Design the bobbin for one coil of a guitar pickup: 5,200 turns of 0.06 mm wire, 0.069 mm over its enamel, round six adjustable pole screws. Datum: centre of the underside.

- Pole screws: M3, thread-forming, driven from above at 10.4 mm pitch. Heads are 5 mm across and 2.5 mm high. Your part holds their setting by friction.
- Cover: ceiling at 10.2 mm, outer face at 10.7 mm; heads must sink 0.1 mm below that face. Its walls are 34.5 mm away at the ends and 9.75 mm at the front, with a 1 mm radius under the ceiling.
- A second bobbin's centreline is 18 mm behind.
- Two 2.2 x 13 mm thread-forming screws come up at X ±20.8, through 4 mm of other parts.
- A squeezed cable pushes up with 110 N over 47 mm, 5.3 mm in front of the centreline.

The coil's inner end must get out below. Wax potting is at 62 °C. Yearly need: 30,000.

Polycarbonate takes formed threads and the wax's heat, and 30,000 a year pays for a mould with two side slides.

- **Outline:** 68 x 17.8 x 10 mm leaves 0.2 mm to the second bobbin. A 0.4 mm chamfer gives room at the cover's radius.
- **Winding room:** a 7 mm core with round ends and 7.4 mm between flanges. The wire's 19.4 mm² at 65 % fill builds 4.0 mm; the ends offer 4.5 mm.
- **Flanges:** 1.2 mm at the edge, 1.3 mm in the middle, so the slides release. The cable bends the lower one to about 16 MPa.
- **Pole bores:** 2.55 mm widening to 2.7 mm, 7.6 mm long, for a tight formed thread. Counterbores of 5.3 x 1.9 mm let the heads sink as asked.
- **Fixing pilots:** 1.95 mm, tapering upward.
- **Cored holes:** three, 3 mm across, thin the core between poles against sink marks.
- **Wire exit:** a 1.2 mm hole through the lower flange, just beyond the core's end.

CAD program (CadQuery, mm):

```python
"""Screw bobbin. Plain bores with a lead-in for the pole screws, whose heads sink into the counterbores."""

import cadquery as cq

POLES = 6
POLE_PITCH = 10.4
POLE_SPAN = (POLES - 1) * POLE_PITCH
POLE_D = 3
POLE_THREAD = 0.5
POLE_PILOT = 0.85 * POLE_D  # the bobbin's bore widens downward to 0.9 d: the range for forming threads in polycarbonate
BOBBIN_L, BOBBIN_W, BOBBIN_H, FLANGE_T, FLANGE_DRAFT = 68, 17.8, 10, 1.2, 0.1
CORE_W, CORE_ROOT, CORING_D, CORING_DEPTH, PIN_DRAFT = 7, 0.4, 3, 7.5, 1 / 100
FIX_X, PILOT_D = 2 * POLE_PITCH, 1.95
SEAT_D = 5.3
SEAT_DEPTH = 1.9
FLANGE_CHAMFER = 0.4
BORE_L = BOBBIN_H - SEAT_DEPTH - POLE_THREAD
WIRE_HOLE, START_X = 1.2, 30.6
COIL_H = BOBBIN_H - 2 * (FLANGE_T + FLANGE_DRAFT)


def winding_window(length, width):
    """The room between a bobbin's flanges, which opens toward both long sides."""
    low, rise = FLANGE_T + FLANGE_DRAFT, FLANGE_DRAFT * width / BOBBIN_W
    high = low + COIL_H
    return (
        cq.Workplane("YZ")
        .polyline([
            (0, low), (width / 2, low - rise), (width / 2, high + rise),
            (0, high), (-width / 2, high + rise), (-width / 2, low - rise),
        ])
        .close()
        .extrude(length / 2, both=True)
    )


def spool():
    """What both bobbins share: drafted flanges, core, screw pilots, corings, and a hole for the coil's start."""
    flanges = (
        cq.Workplane("XY")
        .slot2D(BOBBIN_L, BOBBIN_W)
        .extrude(BOBBIN_H)
        .edges(">Z")
        .chamfer(FLANGE_CHAMFER)  # clears the radius inside the cover
        .cut(winding_window(2 * BOBBIN_L, 2 * BOBBIN_W))
    )
    core = cq.Workplane("XY").slot2D(POLE_SPAN + CORE_W, CORE_W).extrude(BOBBIN_H)

    # the core's roots on both flanges
    x, y = (POLE_SPAN + CORE_W) / 2 + 0.2, CORE_W / 2 + 0.2
    roots = cq.selectors.BoxSelector((-x, -y, 1), (x, y, BOBBIN_H - 1), boundingbox=True)
    body = flanges.union(core).edges(roots).edges("not |Z").fillet(CORE_ROOT)

    pilot = cq.Solid.makeCone(PILOT_D / 2, PILOT_D / 2 - PIN_DRAFT * BOBBIN_H, BOBBIN_H)
    coring = cq.Solid.makeCone(CORING_D / 2, CORING_D / 2 - PIN_DRAFT * CORING_DEPTH, CORING_DEPTH)
    wire_hole = cq.Workplane("XY").center(START_X, 0).circle(WIRE_HOLE / 2).extrude(BOBBIN_H / 2)
    return (
        body
        .cut(cq.Workplane("XY").rarray(2 * FIX_X, 1, 2, 1).eachpoint(lambda loc: pilot.moved(loc)))
        .cut(cq.Workplane("XY").rarray(POLE_PITCH, 1, POLES - 3, 1).eachpoint(lambda loc: coring.moved(loc)))
        .cut(wire_hole)
    )


bore_r = POLE_PILOT / 2
pole_hole = (
    cq.Workplane("XZ")
    .polyline([
        (0, 0),
        (bore_r + PIN_DRAFT * BORE_L, 0),
        (bore_r, BORE_L),
        (POLE_D / 2, BORE_L + POLE_THREAD),
        (SEAT_D / 2, BOBBIN_H - SEAT_DEPTH),
        (SEAT_D / 2, BOBBIN_H),
        (0, BOBBIN_H),
    ])
    .close()
    .revolve(360, (0, 0, 0), (0, 1, 0))
    .val()
)
pole_holes = cq.Workplane("XY").rarray(POLE_PITCH, 1, POLES, 1).eachpoint(lambda loc: pole_hole.moved(loc))

result = spool().cut(pole_holes)
```
